Four servos move the control surfaces of a drone, each in a frame behind an opening in the skin. Design the cover that closes the opening and lets the servo's arm out. One design must serve left and right servos; 480 a year.

Datum: the frame's outer face, x from its middle, y from the plane in which the arm swings. The frame covers x ±22.5, y -36 to +8, and the opening in the skin is 47 x 45.2 mm round it. The frame has two 1.8 mm pilot holes at x ±18.5, y -27, for 2.2 mm tapping screws. The arm's axis lies 6.5 mm below the face, at x +7 or x -7 according to hand. The arm is 1.5 mm thick and 5 wide, and swings up to 25° each way. Its linkage comes down to 3.9 mm above the face. Sun, rain and light air loads; it comes off for servo changes.

One part for both hands settles the slot. It is 32 mm long and 4 wide, centred on x 0, so an arm at either position has 9 mm beyond its axis. At 25° the arm's edge reaches about 6.4 mm at the cover's outer face, so it stays clear.

The plate matches the frame, 45 x 44 mm with 2 mm corners, which leaves about 1 mm to the skin at the sides and 0.6 mm at the ends. At 1.2 mm thick it keeps 2.7 mm below the linkage at full swing.

Two 2.5 mm holes take the tapping screws. They sit toward the end away from the slot, where the frame has its pilot holes; the slotted end rests on the frame.

I print it in white ASA with the outside on the bed, which gives a smooth face and stands sunlight. A plate this simple, at 480 a year, doesn't repay a mould.

CAD program (CadQuery, mm):

```python
"""Servo cover. x = 0 is the arm's axis for one hand, so the frame's middle lies at x = -7; z = 0 is the frame's outer face."""

import cadquery as cq

PORT, STARBOARD = SIDES = (-1, 1)
ARM_OFFSET = 8
SERVO_MID = -7
COVER_SCREWS = [(SERVO_MID + side * 18.5, -27) for side in SIDES]
SERVO_FRAME = (45, 44)
COVER_T = 1.2


def panel(x, y, r):
    """A plate between limits, with round corners."""
    (x0, x1), (y0, y1) = sorted(x), sorted(y)
    return (
        cq.Workplane("XY")
        .center((x0 + x1) / 2, (y0 + y1) / 2)
        .rect(x1 - x0, y1 - y0)
        .extrude(COVER_T)
        .edges("|Z")
        .fillet(r)
    )


def about(middle, size):
    return middle - size / 2, middle + size / 2


def servo_frame_plate():
    return panel(about(SERVO_MID, SERVO_FRAME[0]), (ARM_OFFSET - SERVO_FRAME[1], ARM_OFFSET), 2)


screw_holes = cq.Workplane("XY").pushPoints(COVER_SCREWS).circle(1.25).extrude(COVER_T)

result = (
    servo_frame_plate()
    .cut(panel(about(SERVO_MID, 32), (-2, 2), 1.5))
    .cut(screw_holes)
)
```
